Please design the small piece that joins a cockpit rail to the upright carrying the steering wheel.

The rail is a steel tube, 20 mm wide and 30 mm high, that ends squarely behind the upright. The upright's rear face is flat. An M8 bolt passes through the upright from front to back, on the rail's vertical centre plane and 12 mm above the rail's top. Its nut sits on the rail's side of the joint. Keep the gap between rail and upright under 5 mm.

A second joint, 192 mm higher, shares the load. The wheel puts 100 N down on each upright. Nothing else stands within 20 mm above the bolt. The quantity is 600 a year, for dry rooms.

A flat plate on the rail's end does the whole job. It is 20 mm wide and 54 mm tall, laser cut from 3 mm S235 sheet. The lower 30 mm covers the open tube completely, so it closes the rail and can be welded round the edge. The upper 24 mm stands above the rail and carries one 8.5 mm hole, 12 mm from the top edge.

With the bolt 12 mm above the rail, an M8 nut of 7.5 mm corner radius clears the rail's top by 4.5 mm.

The load is small: 100 N on an 8 mm bolt in 3 mm of steel is about 4 MPa of bearing pressure. The plate also sets the gap to the upright at 3 mm. The corners are rounded to 2 mm.

The part in OpenSCAD (millimetres):

```openscad
// Rail tab. Z points up from the bolt's axis, so the rail's top is at Z = -12; the bolt runs along Y.

$fn = 96;

TUBE = 20;
BEAM_H = 30;
SHEET = 3;
HOLE_M8 = 8.5;
Y_Z = 478;
SPINE_Z = Y_Z + BEAM_H;
FLOOR_Z = SPINE_Z + BEAM_H / 2;
RAIL_H = 30;
PITCH = 32;
UPRIGHT_FIRST_HOLE = 471;
RAIL_BOLT_Z = UPRIGHT_FIRST_HOLE + 2 * PITCH;
TAB_EDGE = 12;
width = TUBE;
low = FLOOR_Z - RAIL_H - RAIL_BOLT_Z;
high = TAB_EDGE;
holes = [0];
thickness = SHEET;
corner_r = 2;

module rounded_rectangle(size, r) {
    offset(r = r)
        offset(delta = -r)
            square(size, center = true);
}

rotate([90, 0, 0])
    linear_extrude(height = thickness, center = true)
        difference() {
            translate([0, (low + high) / 2])
                rounded_rectangle([width, high - low], corner_r);
            for (z = holes)
                translate([0, z])
                    circle(d = HOLE_M8);
        }
```
